The roof of a tall storage cabinet is a welded frame. At its left end it must be tied both to the cabinet's side frame and to the mast inside, so that each steadies the other. This part makes that tie.

Distances run inward from the cabinet's left face:

- Roof frame: its end tube lies from 101.5 to 131.5 mm, over the cabinet's full depth of 1,671 mm, with its top level with the rail and the mast.
- Side frame: the top rail's centreline is at 27 mm. M8 bolts go down through it 225 mm before and behind the middle.
- Mast: two M8 threads at 67 mm, 45 mm before and behind the middle.
- The gap between wall and roof frame must be closed against dust.
- Bolts are put in from above. Nobody walks on the roof.
- 300 a year.

Rail, mast and roof frame all end at one level, so a single flat plate on top reaches all three. No fold or packing is needed.

It covers the strip from the cabinet's face to the inner side of the roof frame's tube: 131.5 mm wide and 1,671 mm long. It is welded to the tube, which stiffens its inner edge, and at the same time closes the roof.

Four holes of 9 mm take M8 bolts: two over the rail, 450 mm apart, and two over the mast, 90 mm apart. The half millimetre of play all round lets the roof find both neighbours after they have been plumbed.

The plate works in its own plane, where 3 mm of S235 is very stiff. Thinner sheet would do for the dust, but would dish under the bolt heads. Laser cutting gives outline and holes in one go.

The model, in FreeCAD:

```python
"""Left top plate, about its own middle. x runs inward, and the cabinet's left face lies at x = -65.75; the underside is z = 0."""

import FreeCAD as App
import Part
from FreeCAD import Vector

WIDTH = 3475
DEPTH = 1671
ROOF_T = 3
MIDDLE = -72.5  # midway between the two masts, from the cabinet's middle
MAST_E = 1578
MAST_D = 40
CAP_BOLTS = 45
LINK_BOLT_P = 225
RAIL_D = 40
RAIL_IN = 7
RAIL_X = WIDTH / 2 - RAIL_IN - RAIL_D / 2
ROOF_ENDS = (-1606, 1386)
CAP_X = {side: MIDDLE + side * (MAST_E + MAST_D / 2) for side in (-1, 1)}


def plate(w, h, t, holes=(), radius=2):
    """A flat rectangle about the origin; holes are (x, y, diameter)."""
    part = Part.makeBox(w, h, t, Vector(-w / 2, -h / 2, 0))
    if radius:
        corners = [e for e in part.Edges if abs(e.CenterOfMass.z - t / 2) < 1e-6]
        part = part.makeFillet(radius, corners)
    for x, y, d in holes:
        part = part.cut(Part.makeCylinder(d / 2, t + 2, Vector(x, y, -1)))
    return part


TOP_PLATE_X = {side: (side * WIDTH / 2 + inner) / 2 for side, inner in zip((-1, 1), ROOF_ENDS)}
side = -1

holes = [(x, k * y, 9) for x, y in ((side * RAIL_X, LINK_BOLT_P), (CAP_X[side], CAP_BOLTS)) for k in (-1, 1)]

result = plate(WIDTH - 2 * abs(TOP_PLATE_X[side]), DEPTH, ROOF_T, [(x - TOP_PLATE_X[side], y, d) for x, y, d in holes])
Part.show(result)
```
